The inlet guard of an orchard sprayer's fan is a flat spiral of wire on twelve radial supports. Six of them also carry the guard's feet; this task is the other six, which have none. Measured from the fan's axis, each joins a centre disc of 29 mm radius, every turn of the spiral, and a closed wire ring whose centreline has a radius of 252 mm. Disc and spiral lie on the outer side of the supports, the ring on the inner side. The fan drum's bore has a radius of 260 mm and must not be touched. Someone leaning on the guard presses with 200 N spread over all twelve. Air must pass freely, in rain and spray. The quantity is 1,800 a year.

Since this support has no foot, it can be a straight piece of round wire, sawn to length. S235 welds well to the spiral, disc and ring by resistance, where round wires crossing each other give a small, defined contact.

It runs from 18 to 255 mm from the axis, so it is 237 mm long. The inner end overlaps the disc by 11 mm. The outer end passes the ring's centreline by 3 mm, enough for a sound weld, and stays 5 mm inside the drum's bore.

The diameter is 5 mm. Its share of the load is 17 N, taken at mid-length, 115.5 mm inside the ring's centreline. The disc hangs on the supports alone and cannot hold their inner ends, so two opposite supports bend as one beam from ring to ring. At the disc this gives 17 x 115.5 = 2.0 N m, and with a section modulus of 12.3 mm³ about 160 MPa, below the yield point of 235. Wire of 4 mm has only 6.3 mm³ and would reach about 310 MPa. The spiral takes a part of this, but how much is not known, so 4 mm cannot be relied on. The six supports with feet need the same wire, since disc, spiral and ring lie against all twelve. Their feet are hairpins round M6 screws, bent to a centreline radius of 5.2 mm; in 5 mm wire this would leave only 5.4 mm for the screw, so the radius must become 5.7 mm, which leaves 6.4 mm. The 5 mm wire and this radius are asked of the designer of those six, which are not in this model. Since disc and ring give a little, the guard's stiffness is to be tested.

The model, in FreeCAD:

```python
"""Guard spoke."""

import FreeCAD as App
import Part
from FreeCAD import Vector

RINGS = 18
RING_FIRST = 39
RING_STEP = 12
SPOKE_WIRE = 5  # two opposite spokes bend as one beam; 4 could yield
SPOKE_IN = 18
RIM_R = RING_FIRST + (RINGS - 0.25) * RING_STEP
SPOKE_OUT = RIM_R + 3

spoke = Part.makeCylinder(SPOKE_WIRE / 2, SPOKE_OUT - SPOKE_IN, Vector(SPOKE_IN, 0, 0), Vector(1, 0, 0))

result = spoke
Part.show(result)
```
